The rear wall of a floor-standing control cabinet also carries all the switchgear, which is wired at the bench and goes in with it. Dimensions are from the cabinet's centre line, the floor and the door's face.

- The side walls' inner faces are 298 mm either side and end 400 mm back. The floor's upper face is at 2 mm, the roof's underside at 1,648 mm.
- Each side wall has 5.5 mm holes, 381 mm back, at heights of 240, 630, 1,020 and 1,410 mm.
- The mounting plate weighs 40 kg with its gear. Its rear face is 380 mm back, with M6 screws 230 mm either side at 400, 970 and 1,540 mm.
- A filter fan, centred 20 mm left and 250 mm high, needs a 120 mm square opening and four M5 screws on a 134 mm square.
- Fitted from behind by people outside. 60 a year.

A flat sheet 1.6 m high would bend under 40 kg of gear as it is carried in. I fold a lip 34 mm deep along each long edge of a 2 mm DC01 sheet, which stiffens it and gives the side screws something to hold.

Nobody can reach behind the mounting plate once the wall is in place. Each lip therefore has four self-clinching M5 nuts, and the screws go in through the side walls. With the sheet's own 17 kg, eight screws share about 560 N, 70 N each.

Six pressed-in M6 standoffs, 20 mm long, carry the mounting plate. They keep it clear of the sheet, and no screw heads show behind. The fan's opening and screw holes are cut in the same laser run.

The sheet is 1,645 mm high, which leaves 0.5 mm at floor and roof for sliding it in from behind. It is powder coated, with the seats of nuts and standoffs masked, because they must press into bare steel.

The wall measures 595 mm across the lips, 1 mm less than the space between the side walls. At the full 596 mm it would not slide in, because powder of about 0.08 mm on each of the four faces that meet would make it 0.3 mm too wide. At 595 mm about 0.3 mm a side is left after coating, which the screws close by drawing walls and lips together.

The model, in CadQuery:

```python
"""Cabinet back."""

import cadquery as cq

COVER_SEAM = 0.5
CABINET_W = 600
CABINET_D = 400
CABINET_H = 1650
CABINET_T = 2
BACK_LIP = 34
BACK_SCREW_Y, BACK_SCREW_Z = 381, (240, 630, 1020, 1410)
FAN_AT = (-20, 250)
FILTER_WINDOW = 120
FILTER_SCREWS = 134
STANDOFF_X = 230
STANDOFF_Z = (400, 970, 1540)
CLEARANCE = {4: 4.5, 5: 5.5, 6: 6.6, 8: 9, 10: 11, 12: 13.5, 16: 17.5}
CLINCH, STANDOFF_D = (8.7, 2, 6.4, 0.9), 8.7  # self-clinching nut M5: its body and its shank; standoff M6

WALL_X = CABINET_W / 2
BACK_SCREW_AT = [(BACK_SCREW_Y, z) for z in BACK_SCREW_Z]
STANDOFF_AT = [(x, z) for x in (-STANDOFF_X, STANDOFF_X) for z in STANDOFF_Z]


def make_cabinet_back():
    """It goes in from behind with all the gear on it, and has play all round for that."""
    t = CABINET_T
    width = 2 * (WALL_X - t / 2 - COVER_SEAM) - t + 0.0 if False else 2 * (WALL_X - t - COVER_SEAM)
    height = CABINET_H - 2 * (t + COVER_SEAM)
    lip = CABINET_D - BACK_LIP

    # bent sheet, with an inside radius of t
    base = cq.Workplane("XY", origin=(0, lip, t + COVER_SEAM))
    inside = (
        base.box(width - 2 * t, BACK_LIP - t, height, centered=(True, False, False))
        .edges("|Z and >Y")
        .fillet(t)
    )
    back = (
        base.box(width, BACK_LIP, height, centered=(True, False, False))
        .edges("|Z and >Y")
        .fillet(2 * t)
        .cut(inside)
    )

    # filter window, fan screws and standoffs
    rear = cq.Workplane("XZ", origin=(0, CABINET_D, 0))
    window = rear.center(*FAN_AT).rect(FILTER_WINDOW, FILTER_WINDOW).extrude(t)
    fan_screws = (
        cq.Workplane("XZ", origin=(0, CABINET_D, 0))
        .center(*FAN_AT)
        .rarray(FILTER_SCREWS, FILTER_SCREWS, 2, 2)
        .circle(CLEARANCE[5] / 2)
        .extrude(t)
    )
    standoffs = (
        cq.Workplane("XZ", origin=(0, CABINET_D, 0))
        .pushPoints(STANDOFF_AT)
        .circle(STANDOFF_D / 2)
        .extrude(t)
    )

    # nuts in both lips
    nuts = (
        cq.Workplane("YZ")
        .pushPoints(BACK_SCREW_AT)
        .circle(CLINCH[2] / 2)
        .extrude(WALL_X, both=True)
    )
    return back.cut(window).cut(fan_screws).cut(standoffs).cut(nuts)


result = make_cabinet_back()
```
